Over one wheel of a tool grinder goes a hood that catches sparks and fragments, and this is its curved wall; a flat side plate, cut to suit, will close its outer side. Measured outwards from the face of the belt cover beside it, the wheel, up to 150 mm in diameter, lies between 25 and 63 mm, the side plate's inner face is at 73 mm, and a steel block 32 mm long and 24 mm wide, which holds the whole hood, is joined to the top with its middle at 41 mm. The lower half of the wheel must stay free for the work, the operator's hands come close when setting up, and 200 hoods are made a year.

The wall is an arch of 102 mm outside radius, 24 mm clear of a 150 mm wheel. It covers 150°, then runs on tangentially in two straight lips 27 mm long. These flare by 15° and end level with the spindle, so the lower half stays open.

It is 57 mm wide, from the side plate back to 16 mm from the belt cover. That covers the wheel's full width and leaves the hood room to be shifted.

3 mm mild steel rolls easily and welds to both plate and block without thin edges burning away. Whether it holds a burst wheel is still to be tested.

The two free corners on the open side are rounded by 4 mm for the hands.

At 200 a year a press tool wouldn't pay. A flat strip is cut by laser and rolled, then painted once the hood is welded.

The model, in CadQuery:

```python
"""Left hood band. The origin is on the wheel's axis, at the side plate's inner face; y points up and z back toward the belt cover."""

import math
import cadquery as cq

HOODS = {"left": (102, (-246, -186), 27), "right": (90, (186, 222), 43)}  # radius, the hood's two ends along the spindle with its side plate, length of the lips
HOOD_T = 3
HOOD_FLARE = 15
HOOD_CORNER = 4  # of the lips, on the open side


def polar(radius, angle, centre=(0, 0)):
    return centre[0] + radius * math.cos(math.radians(angle)), centre[1] + radius * math.sin(math.radians(angle))


def mirrored(point):
    return -point[0], point[1]


side = "left"

radius, (x0, x1), lip = HOODS[side]
inner, outer = polar(radius - HOOD_T, HOOD_FLARE), polar(radius, HOOD_FLARE)
inner_tip, outer_tip = polar(lip, HOOD_FLARE - 90, inner), polar(lip, HOOD_FLARE - 90, outer)

band = (
    cq.Workplane("XY")
    .moveTo(*inner)
    .lineTo(*inner_tip)
    .lineTo(*outer_tip)
    .lineTo(*outer)
    .threePointArc((0, radius), mirrored(outer))
    .lineTo(*mirrored(outer_tip))
    .lineTo(*mirrored(inner_tip))
    .lineTo(*mirrored(inner))
    .threePointArc((0, radius - HOOD_T), inner)
    .close()
    .extrude(x1 - x0 - HOOD_T)
)
band = band.faces(">Z" if side == "left" else "<Z").edges("<Y").fillet(HOOD_CORNER)

result = band
```
